A hollow ring float has eight straight sides, and each needs a block inside that keeps the float up if water gets in. That makes 40 blocks a year, all alike. Each must displace at least 90 cm³ and never soak up water.

Measure down from the deck's top and across from the side's midline. The roof slopes at 45° on both sides, and its inner faces are 18.2 mm from the midline at 10 mm down. Screw bosses hang from the deck to 9 mm down. From 28 mm down, the lips of the lower shell stand 29 mm each side of the midline. Fittings in the keel rise to 38 mm down.

Bulkheads 1.5 mm thick close both ends. Their middle planes cross the midline 48.5 mm from the side's centre and lie 22.5° off square, so the space is longer outboard. The block goes in from below before the shell is closed.

Closed-cell foam keeps its lift when wet. The block is a straight prism with two mitred ends, so it can be sawn from plank without any tool of its own.

Its top lies 10 mm below the deck, 1 mm under the bosses. From there its edges follow the 45° roof, which locates the block while it is glued. It is 56 mm wide, leaving 1 mm to each lip, and ends 31 mm down, 7 mm above the keel's fittings.

The ends are cut at 22.5° and stand about 0.6 mm off the bulkheads, so a rough saw cut still goes in. The section is 1,080 mm² and the mean length 94 mm, which gives 101 cm³ against the 90 asked for.

The part in build123d (millimetres):

```python
"""Foam segment. Reserve buoyancy for one side of the ring; +y is outboard."""

from math import radians, sqrt, tan
from build123d import *

SIDES = 8
FLOAT_FLATS = 300
RING_WIDTH = 66
SHOULDER = 22
SKIN = 2
RING_MID = (FLOAT_FLATS - RING_WIDTH) / 2
MITRE = 180 / SIDES
FOAM_TOP, FOAM_BOTTOM, FOAM_WIDTH, FOAM_END_GAP = -10, -31, 56, 1.5
FOAM_HALF_LENGTH = RING_MID * tan(radians(MITRE)) - FOAM_END_GAP


def foam_outline():
    """The foam's section, across and up: it bears on the inside of both shoulders."""
    top = RING_WIDTH / 2 - SHOULDER - FOAM_TOP - SKIN * sqrt(2)
    eaves = FOAM_TOP - (FOAM_WIDTH / 2 - top)
    half = [(FOAM_WIDTH / 2, FOAM_BOTTOM), (FOAM_WIDTH / 2, eaves), (top, FOAM_TOP)]
    return half + [(-y, z) for y, z in reversed(half)]


with BuildPart() as foam:
    with BuildSketch(Plane.YZ):
        Polygon(*foam_outline(), align=None)
    extrude(amount=FLOAT_FLATS / 2, both=True)
    for way in (1, -1):
        mitre = Plane((way * FOAM_HALF_LENGTH, 0, 0), z_dir=(way, -tan(radians(MITRE)), 0))
        split(bisect_by=mitre, keep=Keep.BOTTOM)

result = foam.part
```
